- Backs one long glued seam inside a lute's bowl, so that it cannot open and buzz as room humidity moves between 40 and 60 %.
- The wood at the seam is as thin as 2.35 mm. The two inner faces meet at up to 12°.
- The seam lies in one plane. Datum: its tail end on the bowl's outside, y toward the neck. Midway between seams, the inner face starts at y = 3 and follows arcs of R177 over 20°, R82 over 65°, R247 over 18° and R647 over 13°, then runs straight. At the seam it lies up to 0.65 mm further out.
- A tail block fills the first 34 to 36 mm to the side of the datum. A neck block begins at y = 340 to 345, depending on the seam.
- Neighbouring seams come within 8 mm of each other beside the tail block.
- 22 in each instrument, 6,600 a year.

A seam 2.35 mm thick has little glue face of its own, so the backing must grip both sides of it. It also has to follow a curve along the seam and a crease across it. Linen cloth does both when laid in wet with glue, and it needs no bending form.

The strip is 7 mm wide, which gives 3.5 mm of grip on each side. Where seams close to 8 mm, neighbouring strips still lie clear of each other. It is 0.5 mm thick.

It runs from y = 7.2, where the seam is 38 mm off to the side, to y = 331. That leaves it 2 to 4 mm clear of the tail block and 9 to 14 mm clear of the neck block, so no cloth gets under either. One length of about 377 mm fits every seam.

CAD program (OpenSCAD, mm):

```openscad
// Seam strip.

$fn = 720;

FORM = [
    [180, 20], [85, 65], [250, 18],  // radius and angle of each arc of the bowl's outside along the seam, from the tail
    [650, 13],  // the run into the neck
];
WALL = 3;  // the bowl's wall, midway between seams
GLUE = 0.1;  // play of a glued fit
STRIP_W = 7;  // linen over the seams
STRIP_T = 0.5;
INNER_FROM = 7.2;  // where the strip ends along the seam
INNER_TO = 331;
INSIDE = WALL + GLUE;  // the strip is drawn flat, a glue line inside that wall; laid in, it sinks into the crease

// Sum of the angles of the first n arcs.
function turned(n) = n == 0 ? 0 : turned(n - 1) + FORM[n - 1][1];

// Heading where arc i starts; the first arc is cut off at INNER_FROM.
function heading(i, inset) =
    i == 0 ? acos((FORM[0][0] - INNER_FROM) / (FORM[0][0] - inset)) : turned(i);

// Way along an arc of radius r between two headings.
function along(r, from, to) = r * [sin(to) - sin(from), cos(from) - cos(to)];

// Point where arc i starts.
function start(i, inset) =
    i == 0
        ? [(FORM[0][0] - inset) * sin(heading(0, inset)), INNER_FROM]
        : start(i - 1, inset)
            + along(FORM[i - 1][0] - inset, heading(i - 1, inset), heading(i, inset));

// Points and headings along the seam, from INNER_FROM to INNER_TO.
// The last point ends the straight run.
function rim_line(inset) =
    let (
        arcs = [
            for (i = [0 : len(FORM) - 1])
                let (
                    from = heading(i, inset),
                    to = turned(i + 1),
                    origin = start(i, inset),
                    steps = ceil((to - from) * $fn / 360)
                )
                for (s = [(i == 0 ? 0 : 1) : steps])
                    let (
                        a = from + (to - from) * s / steps,
                        p = origin + along(FORM[i][0] - inset, from, a)
                    )
                    [p[0], p[1], a]
        ],
        last = arcs[len(arcs) - 1]
    )
    concat(arcs, [[last[0] + (INNER_TO - last[1]) / tan(last[2]), INNER_TO, last[2]]]);

// A band inside the wall that stops short of both blocks.
module inner_band(thickness) {
    line = rim_line(INSIDE);
    outer = [for (p = line) [p[0], p[1]]];
    inner = [
        for (i = [len(line) - 1 : -1 : 0])
            let (p = line[i])
            [p[0] - thickness * sin(p[2]), p[1] + thickness * cos(p[2])]
    ];
    polygon(concat(outer, inner));
}

linear_extrude(height = STRIP_W, center = true)
    inner_band(STRIP_T);
```
